A servo motor turns a robot's waist through a pair of spur gears. This is the small one, on the motor's shaft. Heights are from the shaft's shoulder.

- Shaft: 22 mm diameter, ending at 51 mm, with an M8 thread in its end and a 6 mm key from 16 to 48 mm.
- Mating wheel: 76 teeth, module 1.5, 20°, axis 78 mm away, teeth from 36 to 54 mm.
- The motor is fitted from below with the gear already on it, through a 48 mm hole.
- Torque reaches 12 N m in either direction, at up to 2,400 rpm.
- The gear runs in grease.
- We need 200 a year.

At module 1.5, a 78 mm centre distance leaves 28 teeth. Their tips measure 45 mm across and pass the 48 mm hole with 1.5 mm to spare on each side.

The piece is turned, broached and hobbed from 16MnCr5, then case hardened, and its bore is ground. Twelve newton metres at 21 mm radius is 571 N on the teeth, so hardness is there for wear rather than strength.

The teeth run from 33 to 54 mm, 3 mm past the wheel's lower edge, so a gear that sits a little high keeps its full contact. At the top the two are level: a gear that sits 0.5 mm low loses 0.5 of the 18 mm, which matters little at this load. Below them a plain 34 mm hub reaches down to the shaft's shoulder and takes about half of the key. It leaves 2.9 mm of metal at the keyway's corners. The top stands 3 mm beyond the shaft's end, so a washer under an M8 screw clamps the gear and not the shaft. A cone eases the step from hub to teeth for hardening.

CAD program (FreeCAD, mm):

```python
"""Waist pinion."""

import math
import FreeCAD as App
import Part
from FreeCAD import Vector

LEAD_IN = 0.5  # chamfer at the lower end, on the bore and on the hub
STOCK = 3  # the cut for the bore starts 2 mm more than this outside the gear
SERVO_130_SHAFT = 22
SHAFT_COLLAR = 6  # the shaft's shoulder stands this far out of the flange
KEY = 6
KEYWAY = 2.8
DECK = 244
MODULE = 1.5
PINION_TEETH = 28
BACKLASH = 0.06
GEAR_TOP = 304
PINION_W = 21
PINION_HUB = 34


def turn(profile):
    """Revolves an outline of (diameter, z) about the z axis."""
    points = [Vector(d / 2, 0, z) for d, z in profile]
    outline = Part.Face(Part.makePolygon(points + points[:1]))
    return outline.revolve(Vector(0, 0, 0), Vector(0, 0, 1), 360)


def bore(d, depth):
    return turn([(0, -STOCK - 2), (d + 2 * LEAD_IN, -STOCK - 2), (d + 2 * LEAD_IN, 0), (d, LEAD_IN), (d, depth), (0, depth)])


def gear_outline(teeth):
    """Involute teeth of 20 degrees, the first on the x axis."""
    pitch, angle = MODULE * teeth / 2, math.radians(20)
    base, tip, root = pitch * math.cos(angle), pitch + MODULE, pitch - 1.25 * MODULE

    def involute(a):
        return math.tan(a) - a

    def half(r):
        return (math.pi * MODULE / 2 - BACKLASH) / (2 * pitch) + involute(angle) - involute(math.acos(min(base / r, 1)))

    def at(r, a):
        return Vector(r * math.cos(a), r * math.sin(a), 0)

    def spline(points):
        curve = Part.BSplineCurve()
        curve.interpolate(points)
        return curve.toShape()

    radii, edges = [root + (tip - root) * k / 5 for k in range(6)], []
    step = 2 * math.pi / teeth
    for k in range(teeth):
        a = k * step
        edges += [
            spline([at(r, a - half(r)) for r in radii]),
            Part.Arc(at(tip, a - half(tip)), at(tip, a), at(tip, a + half(tip))).toShape(),
            spline([at(r, a + half(r)) for r in radii[::-1]]),
            Part.Arc(at(root, a + half(root)), at(root, a + step / 2), at(root, a + step - half(root))).toShape(),
        ]
    return Part.Face(Part.Wire(edges))


def keyway(bore_d, z0, z1):
    return Part.makeBox(bore_d / 2 + KEYWAY, KEY, z1 - z0, Vector(0, -KEY / 2, z0))


PINION_L = GEAR_TOP - DECK - SHAFT_COLLAR
HUB_BLEND = 1  # eases the corner between hub and rim for the quench

hub = PINION_L - PINION_W
pinion = turn([(0, 0), (PINION_HUB - 2 * LEAD_IN, 0), (PINION_HUB, LEAD_IN), (PINION_HUB, hub - HUB_BLEND), (PINION_HUB + 2 * HUB_BLEND, hub), (0, hub)])
gear = gear_outline(PINION_TEETH).extrude(Vector(0, 0, PINION_W)).translated(Vector(0, 0, hub))
pinion = pinion.fuse(gear).removeSplitter()
pinion = pinion.cut(bore(SERVO_130_SHAFT, PINION_L))
pinion = pinion.cut(keyway(SERVO_130_SHAFT, 0, PINION_L)).removeSplitter()

result = pinion
Part.show(result)
```
